Ink tubes, leads and two flat cables hang in slack loops between a wall printer's carriage and its print head, which moves 100 mm towards the wall; an anchor at each end of the loops must keep any pull off the plugs and barbs. The carriage's holds nine round lines of 4 mm, seven above and two below, and the head's holds six, all above; both hold two flat cables 32 mm wide and 0.4 mm thick, side by side with 2 mm between them. One anchor stands on an 8 mm plate, the other against a 2 mm sheet, both with two screw holes 78 mm apart about the cables' middle; at the sheet, a moving arm passes 44.8 mm away. That makes 600 a year, and the lines must come out without being unplugged.

Lines that can't be unplugged have to enter from the side, so each round one snaps into an open lane: 3.6 mm across, with a 3 mm mouth. The lane squeezes its 4 mm line by 0.4 mm and so holds it; in a 4 mm lane, a pull would slide the line through and reach its plug or barb. Seven lanes at 5.5 mm pitch lie along the top edge and seven along the bottom. The piece is thus symmetrical and fits both ends of the loops.

The flat cables lie in a recess 68 mm wide and 1.4 mm deep in one face, against the sheet or a cover strip. Behind them I stick a strip of soft sponge rubber, 68 × 8 mm and 2 mm thick. The cables leave it 1 mm of room, so it is squeezed by 1 mm and presses them against the sheet or cover strip. A recess of 0.4 mm, only as deep as the cables are thick, would let them slide. Pilot holes for 2.9 mm tapping screws, 78 mm apart, enter from both faces, because one anchor is held from one side and its twin from the other.

It is 41 mm deep, which leaves 3.8 mm to the moving arm. I print it in PETG, lying flat, so the thin fingers between the lanes bend along the layers and don't split. An opening of 27 × 64 mm in the middle saves over a third of the plastic. At 600 a year no mould is needed.

The model, in OpenSCAD:

```openscad
// Strain relief. Tubes and leads snap into its lanes.

$fn = 96;
eps = 0.01;

SIDES = [-1, 1];
RELIEF = [41, 8, 108];
RELIEF_SCREW_Z = 39;
LANE_Z = 49;
LANE_D = 3.6;  // the lanes grip lines of 4
LANE_MOUTH = 3;
LANES = [for (k = [0:6]) 4 + 5.5 * k];
RIBBON_W = 32;
RIBBON_T = 0.4;
SPONGE_T = 2;  // a soft strip behind the flat cables holds them
SPONGE_SQUEEZE = 1;
RECESS_D = RIBBON_T + SPONGE_T - SPONGE_SQUEEZE;

w = RELIEF[0];
t = RELIEF[1];
h = RELIEF[2];

module rounded_rectangle(size, r) {
    offset(r = r)
        square([size[0] - 2 * r, size[1] - 2 * r], center = true);
}

// A hole from z = 0 up, open at the bottom
module drill(d, depth) {
    translate([0, 0, -eps])
        cylinder(d = d, h = depth + eps);
}

module profile() {
    difference() {
        translate([w / 2, 0])
            difference() {
                square([w, h], center = true);
                rounded_rectangle([w - 14, 2 * RIBBON_W], 5);
            }
        translate([w, 0])
            square([2 * RECESS_D, 2 * RIBBON_W + 4], center = true);
        for (s = SIDES, x = LANES)
            translate([x, s * LANE_Z]) {
                circle(d = LANE_D);
                translate([0, s * LANE_D])
                    square([LANE_MOUTH, 2 * LANE_D], center = true);
            }
    }
}

difference() {
    rotate([90, 0, 0])
        linear_extrude(height = t, center = true)
            profile();
    for (s = SIDES, end = [[0, 90], [w, -90]])
        translate([end[0], 0, s * RELIEF_SCREW_Z])
            rotate([0, end[1], 0])
                drill(2.3, 11);  // pilots for tapping screws 2.9
}
```
